- Holds a drone's propeller guard at a fixed distance under its main plate.
- From one datum, the post's foot at z = 0: the guard's boss bears there, and the main plate's underside at z = 15 mm.
- An M2.5 screw enters 5 mm from each end. The upper one is tightened to 0.3 N m, the lower to 0.07 N m.
- At some places the foot stands in a plastic socket of 5.2 mm bore, 1 mm deep.
- At the same places soft sleeves with 4.7 mm bores are pushed on from the foot, and must grip.
- Worst load: a 50 N knock on the guard, taken as shared by only two posts, so 25 N sideways on each.
- Used outdoors; fitted by hand: the upper screw first, then any sleeves, and the guard last.
- 14,000 a year.

Fourteen thousand small round pieces with threads in both ends suit a lathe and 6061 bar. The post is 5 mm across: it enters the 5.2 mm socket with play and stretches the 4.7 mm sleeves by 0.3 mm.

Both ends are alike, so it can't be fitted upside down. Each is tapped 7.2 mm deep. The screw uses 5 mm, and the rest leaves room for the tap's lead.

Under 25 N sideways, with both ends clamped, the bending is greatest at the ends: 25 × 7.5 = 188 N mm, or about 16 MPa on a 5 mm post with a 2.5 mm thread, and 17 MPa at a shallow ring near each end. At mid-length it falls to nothing, so the post can narrow to 3.6 mm there and save mass. The full diameter is kept for 3 mm at each end.

Edges have 0.15 mm chamfers, which leave most of the end face to bear. The post is anodised against weather.

The model, in OpenSCAD:

```openscad
// Post.

$fn = 96;

SCREW_D = 2.5;
SCREW_PITCH = 0.45;
TAP_DRILL = SCREW_D - SCREW_PITCH;
TAP_DEPTH = 7.2;                        // screws enter 5, which leaves three pitches for the tap's lead and 0.8 to spare
POST_D = 5;
POST_L = 15;
POST_WAIST = 3.6;
POST_LAND = 3;
POST_CHAMFER = 0.15;
POST_RING_AT = 1.4;
POST_RING_W = 0.5;
POST_RING_DEPTH = 0.15;

// [radius, z] along the outside of a post, from its foot to its waist.
function post_profile() =
    let (r = POST_D / 2)
    [[r - POST_CHAMFER, 0], [r, POST_CHAMFER], [r, POST_LAND], [POST_WAIST / 2, POST_L / 2]];

half = post_profile();
outside = concat(half, [for (i = [len(half) - 2 : -1 : 0]) [half[i][0], POST_L - half[i][1]]]);

module post() {
    difference() {
        rotate_extrude()
            difference() {
                polygon(concat([[TAP_DRILL / 2, 0]], outside, [[TAP_DRILL / 2, POST_L]]));
                for (z = [POST_RING_AT, POST_L - POST_RING_AT])
                    translate([POST_D / 2, z])
                        square([2 * POST_RING_DEPTH, POST_RING_W], center = true);
            }
        for (z = [0, POST_L])
            translate([0, 0, z])
                cylinder(d = SCREW_D, h = 2 * TAP_DEPTH, center = true);
    }
}

post();
```
